- Ten a year, for the dry inside of a moored buoy.
- Job: keep seven loose 3 mm leads away from an electronics cartridge that is drawn upward by hand and lowered back.
- Heights are from the hub's centre. The cartridge is 88.9 mm across and reaches down to -238, and its handle's ends lie above 154.
- The surrounding pipe may be as narrow as 100.6 mm. Above 100 its bore is 102.6 mm.
- Leads go up to the cartridge's plugs side by side: two at 45 degrees, two at 225 and three at 315.
- Three leads come up from the keel at 327 degrees.
- At 0, 90, 180 and 270 degrees one panel lead each already hangs when this part is lowered past them.
- Two thread-forming screws, 3 x 8 mm, come through the neck's wall at 0 and 180 degrees, height 140.

A plain tube would part leads from cartridge, but this one also needs a funnel, ears and eight notches. Printing it in nylon makes all of them in one piece without tooling, and the screws form their own threads in it.

The bore is 90 mm, which gives the cartridge 0.55 mm all round. The wall is only 1.5 mm, because the leads need the space behind it. At the top a 45 degree funnel opens to 100.8 mm and catches the cartridge's nose.

The head, 102.4 mm across, centres the liner in the neck, and the foot, 100.4 mm across, passes the narrowest pipe. That leaves only 0.1 mm all round, and printed nylon can come out 0.3 mm too wide at this size, so head and foot must be sanded down to these sizes before the liner goes in. Both are notched to the wall. Notches are 6.8 mm wide for one or two leads and 10.2 mm for three, and even the narrowest pipe leaves 3.7 mm of depth for a 3 mm lead. In the head, straight notches would cut through the funnel above 114.2 and leave a sharp 45 degree edge, over which the leads are drawn when the cartridge is lifted. So the wall ends at 113.4 in these notches, with its edge rounded to 0.5 mm.

Two ears rise to 148, below the handle, and carry the screw holes.

As drawn, the liner is too short: it ends at -148, so the cartridge's last 90 mm runs beside the three keel leads with nothing between, and its nose can catch them on the way down. Before it is made, GUIDE_END must go to -240, which makes the part 388 mm long and needs a printer with room for that.

The part in FreeCAD (millimetres):

```python
"""Lead guide. A liner with a funnel. The cartridge runs inside it and the leads outside, in notches that their plugs can't pass."""

from math import radians, sin, sqrt

import FreeCAD as App
import Part
from FreeCAD import Vector

ARMS = (0, 90, 180, 270)
PIPE_WALL = 6
PLUG_R = 50.2  # the most that goes into an unmachined bore, which ASTM D1785 lets be 100.6 to 102.5 across
LEAD = 1  # chamfer at the bore's lower end
GUIDE_BORE_R, GUIDE_WALL, GUIDE_TOP, GUIDE_END = 45, 1.5, 118, -148  # the liner that parts the leads from the cartridge
GUIDE_HEAD_R, GUIDE_HEAD, GUIDE_FOOT, GUIDE_LIP = 51.2, 14, 5, 0.8
GUIDE_EARS, GUIDE_EAR_ARC, GUIDE_EAR_R, GUIDE_EAR_TOP, GUIDE_SCREW_Z, GUIDE_SCREW_L, GUIDE_PILOT = (0, 180), 14, 46, 148, 140, 8, 2.5
LANE_PITCH = 3.4
NOTCH_ROUND, NOTCH_SINK = 0.5, 0.1  # the wall's edge in the head's notches, and how far its slope lies below the funnel
KEEL_LANE = 327
PANEL_SOCKETS = (45, 225)
SENSOR_SOCKET = 315


def turned(shape, angle):
    """A copy of the shape, turned about the Z axis."""
    return shape.rotated(Vector(0, 0, 0), Vector(0, 0, 1), angle)


def section(points):
    """A closed outline in the XZ plane. A point with a third number is reached by an anticlockwise arc of that radius."""
    edges = []
    for a, b in zip(points, points[1:] + points[:1]):
        start, end = Vector(a[0], 0, a[1]), Vector(b[0], 0, b[1])
        if len(b) == 3:
            chord = end - start
            bulge = b[2] - sqrt(b[2] ** 2 - chord.Length ** 2 / 4)
            middle = (start + end) * 0.5 + Vector(chord.z, 0, -chord.x).normalize() * bulge
            edges.append(Part.Arc(start, middle, end).toShape())
        else:
            edges.append(Part.LineSegment(start, end).toShape())
    return Part.Face(Part.Wire(edges))


def revolved(points, angle=360):
    return section(points).revolve(Vector(0, 0, 0), Vector(0, 0, 1), angle)


wall_r, lip_r = GUIDE_BORE_R + GUIDE_WALL, GUIDE_HEAD_R - GUIDE_LIP
head = lambda r, top: [(GUIDE_HEAD_R, GUIDE_TOP - GUIDE_HEAD), (GUIDE_HEAD_R, top), (lip_r, top), (r, top - lip_r + r)]
foot = [(GUIDE_BORE_R + LEAD, GUIDE_END), (PLUG_R - 2, GUIDE_END), (PLUG_R, GUIDE_END + 2), (PLUG_R, GUIDE_END + GUIDE_FOOT), (wall_r, GUIDE_END + GUIDE_FOOT)]
head_notches = [(angle, 2) for angle in PANEL_SOCKETS] + [(SENSOR_SOCKET, 3)]
foot_notches = [(KEEL_LANE, 3)] + [(angle, 2) for angle in ARMS]  # the foot passes the panels' leads on its way down
notch_r, inner_r, outer_r = wall_r + 0.1, GUIDE_BORE_R - 1, wall_r + PIPE_WALL
round_r, rise, bevel = notch_r - NOTCH_ROUND, GUIDE_TOP - lip_r - NOTCH_SINK, NOTCH_ROUND * sin(radians(45))
# What a head notch takes away: it leaves the wall a round edge, over which the leads are drawn, and a 45 degree slope into the bore
head_notch = [(notch_r, GUIDE_TOP - GUIDE_HEAD), (notch_r, round_r + rise - 2 * bevel), (round_r - bevel, round_r + rise - bevel, NOTCH_ROUND),
              (inner_r, inner_r + rise), (inner_r, GUIDE_TOP + 1), (outer_r, GUIDE_TOP + 1), (outer_r, GUIDE_TOP - GUIDE_HEAD)]

guide = revolved(foot + [(wall_r, GUIDE_TOP - GUIDE_HEAD)] + head(GUIDE_BORE_R, GUIDE_TOP) + [(GUIDE_BORE_R, GUIDE_END + LEAD)])
ear = revolved(head(GUIDE_EAR_R, GUIDE_EAR_TOP) + [(GUIDE_EAR_R, GUIDE_TOP - GUIDE_HEAD)], GUIDE_EAR_ARC)
pilot = Part.makeCylinder(GUIDE_PILOT / 2, GUIDE_SCREW_L, Vector(GUIDE_HEAD_R, 0, GUIDE_SCREW_Z), Vector(-1, 0, 0))
for angle in GUIDE_EARS:
    guide = guide.fuse(turned(ear, angle - GUIDE_EAR_ARC / 2)).removeSplitter()
    guide = guide.cut(turned(pilot, angle))
for angle, leads in head_notches:
    width = leads * LANE_PITCH
    notch = section(head_notch).translated(Vector(0, -width / 2, 0)).extrude(Vector(0, width, 0))
    guide = guide.cut(turned(notch, angle))
for angle, leads in foot_notches:
    width = leads * LANE_PITCH
    notch = Part.makeBox(PIPE_WALL, width, GUIDE_HEAD, Vector(notch_r, -width / 2, GUIDE_END))
    guide = guide.cut(turned(notch, angle))

result = guide.removeSplitter()
Part.show(result)
```
